- Left frame plate of a toy's spring motor.
- Datum: winding axis on the plate's inner face; x backward, y up.
- Turning here: a 3 mm pivot at (0,0) and a 1.8 mm shaft at (0,14), whose pinion is 5.25 mm across.
- Standing fast here: three spindles with 2 mm tails at (−9.97,18.65), (−9.97,25.65) and (11.5,−10.5). The last takes 3.9 N from the mainspring.
- Mainspring: 5 mm wide, 20 mm across when run down; it tends to spread.
- Opposite plate: 15 mm away, with slots 2.8 × 0.8 mm at (0.8,32.25), (7.2,32.25) and (±3.2,−14.25).
- Floor: 0.3 mm sheet, top at y −16, slots at x ±9.5.
- Two 1.5 mm rods along x, at y −10 and 19, 7.5 mm outside the datum face. A 22 mm slider travels 3 mm each way on them.
- A 3 mm tube passes at (−1,28.5).
- 20,000 yearly.

Many axes have to stay in place relative to each other, so one pressing holds them all. It is 0.5 mm steel, twice the thickness of toy tinplate, because the holes serve as bearings and the spindles are riveted into it.

Two bridges, 11 mm wide, are bent inward and set the 15 mm gap. Tangs on their ends pass through the opposite plate and fold over. Two more tangs hold the floor.

The front and rear edges are flanged outward, with ears for the rods. The ears' inner faces are 29 mm apart: 22 for the slider, 6 for its travel and 0.5 spare at each end. The flanges also stiffen the plate.

Three lugs are bent in around the mainspring at a radius of 10.05 mm. Without them the coils could spread until they touched the pinion, whose teeth begin 11.4 mm from the winding axis. The lugs only guide; the spindle takes the pull.

Running holes have 0.1 mm of play. A window of 7.5 × 14 mm lets oil in.

CAD program (CadQuery, mm):

```python
"""Spring plate."""

from math import cos, radians, sin
import cadquery as cq

LAP = 0.05  # play between the run-down mainspring and the lugs around it
SNUG = 0.01  # play under a folded tab
TAB_W, TAB_L = 2.5, 1.5
STEEL = 0.5
STEEL_FOLD = 0.25
WIRE_HOLE = 1.55
TAIL_HOLE = 2.05
TORSO_Z = 46
FLOOR_T = 0.3
SHOULDER_Y = -1
SHOULDER_Z = 90.5
TUBE_D = 3
ARBOR_Z = 62
PLATE_GAP = 15
BRIDGE_TOP = 31.75
BRIDGE_BOTTOM = -13.75
TOP_BRIDGE_X, BRIDGE_W, BRIDGE_TANG_X, FLOOR_TANG_Y = 4, 11, 3.2, 9.5
PLATE_WINDOW, PLATE_WINDOW_AT = (7.5, 14, 2), (7.5, 21)  # for oiling
MODULE, MAIN_TEETH, CRANK_TEETH, PINION_TEETH = 0.5, 48, 36, 8
CRANK_Y = MODULE * (MAIN_TEETH + PINION_TEETH) / 2
ESCAPE_ANGLE, PALLET_SPAN = 155, 7
ESCAPE_X = MODULE * (CRANK_TEETH + PINION_TEETH) / 2 * cos(radians(ESCAPE_ANGLE))
ESCAPE_Y = CRANK_Y + MODULE * (CRANK_TEETH + PINION_TEETH) / 2 * sin(radians(ESCAPE_ANGLE))
SPRING_T = 0.2
SPRING_W = 5
LOOP_R = 1.6
CAGE_R, CAGE_LUG_W, CAGE_ANGLES = 10.05, 4.5, (50, 150, 250)
COIL_R = CAGE_R - SPRING_T / 2 - LAP
ANCHOR_X, ANCHOR_Y = COIL_R + LOOP_R, -10.5  # the post in the loop stands in both plates
PIVOT_D = 3
RUN = 0.1
CRANKSHAFT_D = 1.8
CRANK_R = 3
GUIDE_X, GUIDE_Y, GUIDE_MARGIN = 15, (-10, 19), 1.6  # guide rods: from the middle, heights, metal beside them
GUIDE_EAR, GUIDE_RIM = (8, 4), 1.5  # the plates' ears: width at root and tip; the flange between them
SLIDER_W = 22
OVERTRAVEL = 0.5
GUIDE_SPAN = SLIDER_W + 2 * (CRANK_R + OVERTRAVEL)

BEND_R = STEEL + STEEL_FOLD  # outside radius of every bend


def polar(r, angle):
    return r * cos(radians(angle)), r * sin(radians(angle))


def bent_strip(width, length, tip=0.0, stub=0.0):
    """A strip that leaves an edge at the origin along y, runs straight for `stub` and is bent down; its root laps into the sheet."""
    end = -STEEL_FOLD - length
    strip = (
        cq.Workplane("YZ")
        .moveTo(-STEEL, 0)
        .lineTo(stub, 0)
        .tangentArcPoint((stub + STEEL_FOLD, -STEEL_FOLD), relative=False)
        .lineTo(stub + STEEL_FOLD, end)
        .lineTo(stub + BEND_R, end)
        .lineTo(stub + BEND_R, -STEEL_FOLD)
        .tangentArcPoint((stub, STEEL), relative=False)
        .lineTo(-STEEL, STEEL)
        .close()
        .extrude(width / 2, both=True)
    )
    return strip.faces("<Z").edges("|Y").fillet(tip) if tip else strip


def tab(through):
    """A tab that is folded over a face `through` beyond the edge."""
    return bent_strip(TAB_W, TAB_L, min(TAB_W, TAB_L) * 0.4, through + SNUG - STEEL_FOLD)


def place(shape, x, y, turn):
    return shape.rotate((0, 0, 0), (0, 0, 1), turn).translate((x, y, 0))


ARBOR_H = ARBOR_Z - TORSO_Z
PLATE_HALF = GUIDE_SPAN / 2 - STEEL_FOLD
BRIDGES = ((TOP_BRIDGE_X, BRIDGE_TOP, 0), (0, BRIDGE_BOTTOM, 180))  # x, y, direction
SPINDLES = [(ESCAPE_X, ESCAPE_Y), (ESCAPE_X, ESCAPE_Y + PALLET_SPAN), (ANCHOR_X, ANCHOR_Y)]  # escape wheel, pallet, mainspring

part = (
    cq.Workplane("XY")
    .box(2 * PLATE_HALF, BRIDGE_TOP + ARBOR_H, STEEL, centered=(True, False, False))
    .translate((0, -ARBOR_H, 0))
    .edges("|Z")
    .fillet(1)
)

# Flanges with ears for the guide rods
root, tip = (width / 2 for width in GUIDE_EAR)
low, high = GUIDE_Y
ear_top = GUIDE_X - PLATE_GAP / 2 + GUIDE_MARGIN
diagonal = sin(radians(45))
flange_bend = (
    cq.Workplane("XZ", origin=(PLATE_HALF, high + root, 0))
    .moveTo(0, 0)
    .threePointArc((BEND_R * diagonal, BEND_R * (1 - diagonal)), (BEND_R, BEND_R))
    .lineTo(STEEL_FOLD, BEND_R)
    .threePointArc((STEEL_FOLD * diagonal, BEND_R - STEEL_FOLD * diagonal), (0, STEEL))
    .close()
    .extrude(high - low + 2 * root)
)
ears = (
    cq.Workplane("YZ", origin=(PLATE_HALF + STEEL_FOLD, 0, 0))
    .polyline([
        (low - root, BEND_R),
        (low - tip, ear_top),
        (low + tip, ear_top),
        (low + root, BEND_R + GUIDE_RIM),
        (high - root, BEND_R + GUIDE_RIM),
        (high - tip, ear_top),
        (high + tip, ear_top),
        (high + root, BEND_R),
    ])
    .close()
    .extrude(STEEL)
    .edges("|X and (not <Z)")
    .fillet(1)
)
flange = flange_bend.union(ears)
part = part.union(flange).union(flange.mirror("YZ"))
part = part.cut(
    cq.Workplane("YZ")
    .pushPoints([(y, GUIDE_X - PLATE_GAP / 2) for y in GUIDE_Y])
    .circle(WIRE_HOLE / 2)
    .extrude(GUIDE_SPAN, both=True)
)

# Tangs for the torso's floor
for side in (1, -1):
    part = part.union(place(tab(FLOOR_T), side * FLOOR_TANG_Y, -ARBOR_H, 180))

# Bearings
part = part.cut(
    cq.Workplane("XY")
    .circle((PIVOT_D + RUN) / 2)
    .moveTo(0, CRANK_Y)
    .circle((CRANKSHAFT_D + RUN) / 2)
    .pushPoints(SPINDLES)
    .circle(TAIL_HOLE / 2)
    .moveTo(SHOULDER_Y, SHOULDER_Z - ARBOR_Z)
    .circle((TUBE_D + 0.2) / 2)
    .extrude(STEEL)
)
window_w, window_h, window_r = PLATE_WINDOW
part = part.cut(
    cq.Workplane("XY").box(window_w, window_h, 2).edges("|Z").fillet(window_r).translate((*PLATE_WINDOW_AT, 0))
)

part = part.cut(cq.Workplane("XY").box(BRIDGE_W + 2, 4, 2).translate((0, BRIDGE_BOTTOM - 2, 0)))
bridge = bent_strip(BRIDGE_W, PLATE_GAP - STEEL_FOLD)
for side in (1, -1):
    bridge = bridge.union(
        tab(STEEL)
        .rotate((0, 0, 0), (1, 0, 0), -90)
        .translate((side * BRIDGE_TANG_X, STEEL_FOLD, -PLATE_GAP))
    )
for x, y, way in BRIDGES:
    part = part.union(place(bridge, x, y, way))

# Three lugs keep the mainspring from spreading as it runs down; they take none of its pull
lug_root, lug_l = CAGE_R + STEEL + STEEL_FOLD, SPRING_W + 0.1
lug = bent_strip(CAGE_LUG_W, lug_l, 0.4)
lug_window = (
    cq.Workplane("XY")
    .box(CAGE_LUG_W + 1.2, lug_l + 1.4, 2)
    .edges("|Z")
    .fillet(0.3)
    .translate((0, lug_l / 2 + 0.7, 0))
)
for angle in CAGE_ANGLES:
    x, y = polar(lug_root, angle)
    part = part.cut(place(lug_window, x, y, angle + 90)).union(place(lug, x, y, angle + 90))

result = part
```
